On our bench tool grinder the wheelhead's round column turns in a socket on the base. The operator needs a scale there to set the swing by eye.

Everything is centred on the column's axis. The socket's top is a flat iron face, about 129 x 127 mm, with an 80 mm bore that is chamfered to 82 mm. The column is 79.98 mm across. A line scribed on its front starts 1 mm above the socket's top. The column swings 125 degrees, which takes that line from 20 to 145 degrees, counted clockwise from the right as seen from above.

The head's housing slides on the column and comes down to 4 mm above the socket's top. Whatever you fit, with its fastenings, must stay under that.

The scale carries no load, but abrasive dust settles on it all day and is wiped off. Quantity: 500 a year.

Only 4 mm is free under the lowered housing, so the scale is a flat plate 1 mm thick. The 2 mm rivets have heads 1.3 mm high, which makes 2.3 mm in all.

Stainless steel needs no paint that wiped grit would wear away. A laser cuts the outline and engraves the lines and figures, so 500 a year need no die.

The plate is 122 mm square and stays inside the edges of the socket's top. Its 82 mm hole matches the chamfered mouth and clears the column by 1 mm all round. Four 2.2 mm rivet holes stand on a 108 mm square, out in the corners beyond the scale.

The lines cover the front half circle, 180 degrees, so the 125 degree swing stays on the scale. They stand every 2 degrees, which is 1.5 mm apart at their inner ends. Single degrees would leave only 0.3 mm between lines 0.4 mm wide. Every tenth degree is 9 mm long, the others 5 mm.

With lines alone, the operator would have to count long ones from one end to know the angle. So every tenth degree has its number, 0 to 180 clockwise from the right, in figures 3 mm high. They start 1 mm outside the long lines, where at least 10 mm of plate is free, and so stay 6 mm inside its edge. The widest numbers take 6.6 mm of the 9 mm from one ten to the next. Their tops point to the column, so they stand upright for an operator in front of them.

The part in FreeCAD (millimetres):

```python
"""Degree plate. Scale of the column's swing, in steps of 2 degrees, with figures at the tens."""

import FreeCAD as App
import Part
from FreeCAD import Vector

UP = Vector(0, 0, 1)
TICK_W, TICK_DEPTH = 0.4, 0.2
COLUMN_D = 80
DEGREE_PLATE_W, DEGREE_PLATE_T, DEGREE_RIVETS = 122, 1, 108
FIGURE_W, FIGURE_H, FIGURE_PITCH, FIGURE_GAP = 1.8, 3, 2.4, 1
# Bars that the figures are made of: xs and ys of their ends, in half sizes from a figure's middle
BARS = {"a": ((-1, 1), (1, 1)), "b": ((1, 1), (0, 1)), "c": ((1, 1), (-1, 0)), "d": ((-1, 1), (-1, -1)),
        "e": ((-1, -1), (-1, 0)), "f": ((-1, -1), (0, 1)), "g": ((-1, 1), (0, 0)), "i": ((0, 0), (-1, 1))}
# The bars of 0 to 9
FIGURES = ("abcdef", "i", "abdeg", "abcdg", "bcfg", "acdfg", "acdefg", "abc", "abcdefg", "abcdfg")


def row(count, pitch):
    """Evenly spaced places about zero."""
    return [(k - (count - 1) / 2) * pitch for k in range(count)]


def corners(width, depth):
    return [(x, y) for x in row(2, width) for y in row(2, depth)]


def number_bars(number, radius, angle):
    """The bars of a number, centred at that radius and angle with its top toward the column."""
    bars, half_w, half_h = [], (FIGURE_W - TICK_W) / 2, (FIGURE_H - TICK_W) / 2
    for middle, figure in zip(row(len(number), FIGURE_PITCH), number):
        for xs, ys in (BARS[name] for name in FIGURES[int(figure)]):
            corner = Vector(middle + xs[0] * half_w - TICK_W / 2, ys[0] * half_h - radius - TICK_W / 2, DEGREE_PLATE_T - TICK_DEPTH)
            bar = Part.makeBox((xs[1] - xs[0]) * half_w + TICK_W, (ys[1] - ys[0]) * half_h + TICK_W, TICK_DEPTH, corner)
            bars.append(bar.rotated(Vector(0, 0, 0), UP, angle + 90))
    return bars


DEGREE_TICKS = [(angle, COLUMN_D / 2 + 2, 5 if angle % 10 else 9) for angle in range(-180, 1, 2)]

plate = Part.makeBox(DEGREE_PLATE_W, DEGREE_PLATE_W, DEGREE_PLATE_T, Vector(-DEGREE_PLATE_W / 2, -DEGREE_PLATE_W / 2, 0))
plate = plate.makeFillet(3, [e for e in plate.Edges if e.BoundBox.ZLength > DEGREE_PLATE_T / 2])

holes = [Part.makeCylinder((COLUMN_D + 2) / 2, DEGREE_PLATE_T)]
holes += [Part.makeCylinder(2.2 / 2, DEGREE_PLATE_T, Vector(x, y, 0)) for x, y in corners(DEGREE_RIVETS, DEGREE_RIVETS)]
plate = plate.cut(holes)

ticks = [
    Part.makeBox(length, TICK_W, TICK_DEPTH, Vector(radius, -TICK_W / 2, DEGREE_PLATE_T - TICK_DEPTH)).rotated(Vector(0, 0, 0), UP, angle)
    for angle, radius, length in DEGREE_TICKS
]
plate = plate.cut(ticks)

# Numbers outside the long lines, counted clockwise from the right
numbers = [
    bar for angle, radius, length in DEGREE_TICKS if angle % 10 == 0
    for bar in number_bars(str(-angle), radius + length + FIGURE_GAP + FIGURE_H / 2, angle)
]
plate = plate.cut(numbers)

result = plate
Part.show(result)
```
